- Passes a micro servo's turn to a coupler that opens and shuts a robot's jaw.
- Datum: the servo's shaft; x along the forearm.
- Servo horn: a single arm reaching 15 from the shaft, 2 thick, with M2 screws on the shaft and 11 out. This part lies flat on it.
- Coupler: 16 between its M3 pins, with eyes of radius 3.7. It runs on the horn's side of this part and at the horn's level, so the two must not touch.
- Jaw: pivot at (18.6, -9), its pin 10.8 from there, moving from -34° when shut to -100° when open.
- Torque: 0.16 N m at stall. The less the servo turns for the whole opening, the quicker the hand.
- 400 a year.

The horn sets the length. The coupler's eye runs beside the horn's tip, so the pin must be more than 15 + 3.7 = 18.7 mm from the shaft. At 20 mm the gap is 1.3 mm. With that length the servo turns 33° for the jaw's 66°, so the hand opens at twice the servo's speed, at the price of grip force.

Two 2.2 mm holes match the horn's screws. The outer one carries the torque: 0.16 N m / 11 mm = 15 N.

The plate is 3 mm acrylic, cut by laser. The bar is 7.4 mm wide and the hub 10 mm across. At stall the pin's 0.16 N m / 20 mm = 8 N bends the bar at the outer screw, 9 mm away: 72 N mm / 27 mm³ = 3 MPa, so stress doesn't govern. The eye has the bar's width and leaves 2.1 mm round the 3.2 mm pin hole.

The part in build123d (millimetres):

```python
"""Grip crank. The origin is on the servo's shaft, in the plate's middle plane; x runs along the crank to the coupler's pin, not along the forearm."""

from build123d import *

SHEET = 3
M3_HOLE, M2_HOLE = 3.2, 2.2
HORN_SCREW = 11
CRANK_HUB = 5
GRIP_CRANK = 20
GRIP_END = 3.7


def horn_holes():
    with BuildSketch() as holes:
        with Locations((0, 0), (HORN_SCREW, 0)):
            Circle(M2_HOLE / 2)
    return holes.sketch


length = GRIP_CRANK
width = 2 * GRIP_END
eye = GRIP_END

with BuildPart() as link:
    with BuildSketch():
        Circle(CRANK_HUB)
        Rectangle(length, width, align=(Align.MIN, Align.CENTER))
        with Locations((length, 0)):
            Circle(eye)
            Circle(M3_HOLE / 2, mode=Mode.SUBTRACT)
        add(horn_holes(), mode=Mode.SUBTRACT)
    extrude(amount=SHEET / 2, both=True)

result = link.part
```
